- Function: stop a cabinet's side door when it shuts, and give its quarter-turn lock something to hold behind. One design for the left and right doors.
- Datums: the rear face of the front post, a 40 mm square steel tube, and the cabinet's outer side.
- Door: its folded front edge, 3 mm behind the post, must come to rest 25 mm inside the cabinet's side.
- Lock: the spindle is 108 mm behind the post. Its cam is 20 mm wide and reaches 45 mm toward the post when locked. The cam's near face is 29.6 mm inside the cabinet's side. Unlocked, the cam stands upright.
- Loads: a pull of 150 N on the locked handle, and a push of 300 N on the door's front edge.
- Quantity: 120 a year.

Door edge and cam leave 4.6 mm between them, and one flat plate can serve both. I use 4 mm S235, laser-cut and welded by its end to the post. The door lands on its outer face, and the cam passes behind with 0.6 mm of play.

The locked cam's tip is 108 - 45 = 63 mm from the post. At 80 mm long, the plate overlaps it by 17 mm, yet ends 18 mm short of the cam when that stands upright. At 30 mm high, it extends 5 mm above and below the cam.

The pull on the handle decides the thickness: 150 N at up to 80 mm, on 30 x 4²/6 = 80 mm³, gives 150 MPa against a yield of 235. A 3 mm plate would see 267 MPa and bend. A push does little, as the door's edge bears close to the weld.

The free corners are rounded to 5 mm. Turned over, the same plate fits the other side.

CAD program (OpenSCAD, mm):

```openscad
// Lock strike.

$fn = 96;

LUG_T = 4;
STRIKE_L = 80;
STRIKE_W = 30;
CORNER_R = 5;

module outline() {
    hull() {
        translate([0, -STRIKE_W / 2])
            square([STRIKE_L - CORNER_R, STRIKE_W]);
        for (y = [-1, 1])
            translate([STRIKE_L - CORNER_R, y * (STRIKE_W / 2 - CORNER_R)])
                circle(r = CORNER_R);
    }
}

linear_extrude(height = LUG_T)
    outline();
```
